A robot sets game stones with a magnet on an upright slide of 40 mm stroke; this is the sliding piece. Heights are above the table, with the slide raised. It runs dry in a 15 mm reamed sleeve from z = 52.6 to 70.5, and a ceiling at z = 103.5 ends its rise. A module 0.5 pinion of 18 teeth drives it at z = 60.5, with its pitch line 6.95 mm from the axis and up to 5 N. On the opposite side a fixed 2 mm cross pin, 7.35 mm from the axis at z = 60.5, must keep it from turning and end its descent. The magnet, 10 x 10 mm and 1.2 W, has its face at z = 54 and gives 3 mm upward against a spring 6 mm wide and 10 long. An M3 x 16 stem with a 5.6 mm head holds it from above, and two 0.6 mm leads follow. These have their plug already on, and bow in over the slide's rim from the side, 62° clockwise from the pinion as seen from above. Make 20,000 a year.

The piece is rack, slide and magnet holder in one. Acetal slides dry and moulds good teeth, but a mould alone does not hold the fit, so outside and magnet bore are skimmed on a lathe afterwards.

It is 14.9 mm across, which leaves 0.1 mm for swelling when the magnet warms it. The rack's teeth lie within the cylinder, so the sleeve guides it on that side too. From z = 57 to 103.5 it is 46.5 mm long; at full stroke 10.9 mm stay in the sleeve.

A flat 6.2 mm from the axis passes the pin with 0.15 mm of air and stops it turning. The flat ends at z = 101.5, where it meets the pin after exactly 40 mm.

The 10.05 mm magnet bore ends at z = 67, 3 mm above the magnet. A 2 mm wall at z = 74 backs the spring and carries the stem's head; its keyhole passes stem and leads. Above it a 9 mm bore gives them room, and a notch in the rim, 3.2 mm wide and 5 mm deep, lets the leads in under the ceiling.

The part in CadQuery (millimetres):

```python
"""Plunger."""

import math
import cadquery as cq

STROKE, GIVE = 40, 3  # lift, and the magnet's sprung overtravel
DRAFT, LEAST_DRAFT = 1, 0.6
GUIDE_D, GUIDE_STOCK = 15, 0.4  # the sleeve is reamed and the plunger turned; both are moulded with this stock
GUIDE_PLAY, MAGNET_PLAY = 0.1, 0.05  # of the plunger in the sleeve, with room to swell when the magnet warms it; of the magnet in the plunger
PLUNGER_Z, PLUNGER_WALL_Z, PLUNGER_FLAT = (57, 103.5), (74, 76), 6.2
PIN, PIN_AT = (2, 10), (7.35, 60.5)  # ISO 8752, across the plunger's flat: its key and its lower stop
LEAD_WAY = 208  # direction from which the magnet's leads come in, in degrees from +x; the pinion is at 270
MAGNET, MAGNET_Z = (10, 10), 54
MODULE_M = 0.5
PINION_TEETH = 18
RACK_LINE = 6.95
PINION_R = MODULE_M * PINION_TEETH / 2
LIFT_MOTOR = (15, -RACK_LINE - PINION_R, 60.5)  # only the last is used here, the height of the pinion's axis; the 15 does not count from this part's axis


def polar(r, angle, about=(0, 0)):
    return about[0] + r * math.cos(math.radians(angle)), about[1] + r * math.sin(math.radians(angle))


MAGNET_STOP = MAGNET_Z + MAGNET[1] + GIVE  # the end of the magnet's guide

(low, top), (under, over) = PLUNGER_Z, PLUNGER_WALL_Z
r = (GUIDE_D - GUIDE_PLAY) / 2
magnet_r = (MAGNET[0] + MAGNET_PLAY) / 2
head_r = 4.5 + (top - over) * math.tan(math.radians(LEAST_DRAFT))

# Below, the magnet's guide and the spring's room; above, the way for the stem's head
body = (
    cq.Workplane("XZ")
    .polyline([
        (0, under), (4.4, under), (4.5, MAGNET_STOP), (magnet_r, MAGNET_STOP), (magnet_r, low),
        (r - 0.4, low), (r, low + 0.4), (r, top), (head_r, top), (4.5, over), (0, over),
    ])
    .close()
    .revolve(360, (0, 0), (0, 1))
)

# a keyhole that passes the magnet's plug
keyhole = (
    cq.Workplane("XY", origin=(0, 0, under - 1))
    .center(*polar(2.7 / 2, LEAD_WAY))
    .slot2D(2.7 + 2 * 1.65, 2 * 1.65, LEAD_WAY)
    .extrude(over - under + 2)
)

# the way for the lead, narrowing downward by its draft
notch_top, notch_floor = top + 1, top - 5
floor_half = 1.6 - (notch_top - notch_floor) * math.tan(math.radians(DRAFT))
notch = (
    cq.Workplane("YZ")
    .polyline([(-floor_half, notch_floor), (floor_half, notch_floor), (1.6, notch_top), (-1.6, notch_top)])
    .close()
    .extrude(GUIDE_D)
    .rotate((0, 0, 0), (0, 0, 1), LEAD_WAY)
)

# A round rack: its teeth lie within the cylinder, which is so guided all round.
m, stock_r = MODULE_M, (GUIDE_D + GUIDE_STOCK) / 2
pitch, lean, stop = math.pi * m, math.tan(math.radians(20)), PIN_AT[1] + PIN[0] / 2 + STROKE
gaps = [LIFT_MOTOR[2] + (k + 0.5) * pitch for k in range(-2, int((top - LIFT_MOTOR[2]) / pitch))]
flank = [(y, pitch / 4 + 0.03 - (y + RACK_LINE) * lean) for y in (1.25 * m - RACK_LINE, -stock_r - 0.1)]
rack = cq.Workplane("YZ")
for z in gaps:
    rack = rack.polyline([(y, z + side * half) for side, (y, half) in zip((1, 1, -1, -1), flank + flank[::-1])]).close()
rack = rack.extrude(stock_r, both=True)

# the flat for the pin, with draft toward both sides
flat = (
    cq.Workplane("XY", origin=(0, 0, low))
    .polyline([
        (0, PLUNGER_FLAT), (stock_r, PLUNGER_FLAT - 0.08), (stock_r, stock_r + 1),
        (-stock_r, stock_r + 1), (-stock_r, PLUNGER_FLAT - 0.08),
    ])
    .close()
    .extrude(stop - low)
)

result = body.cut(keyhole).cut(notch).cut(rack).cut(flat)
```
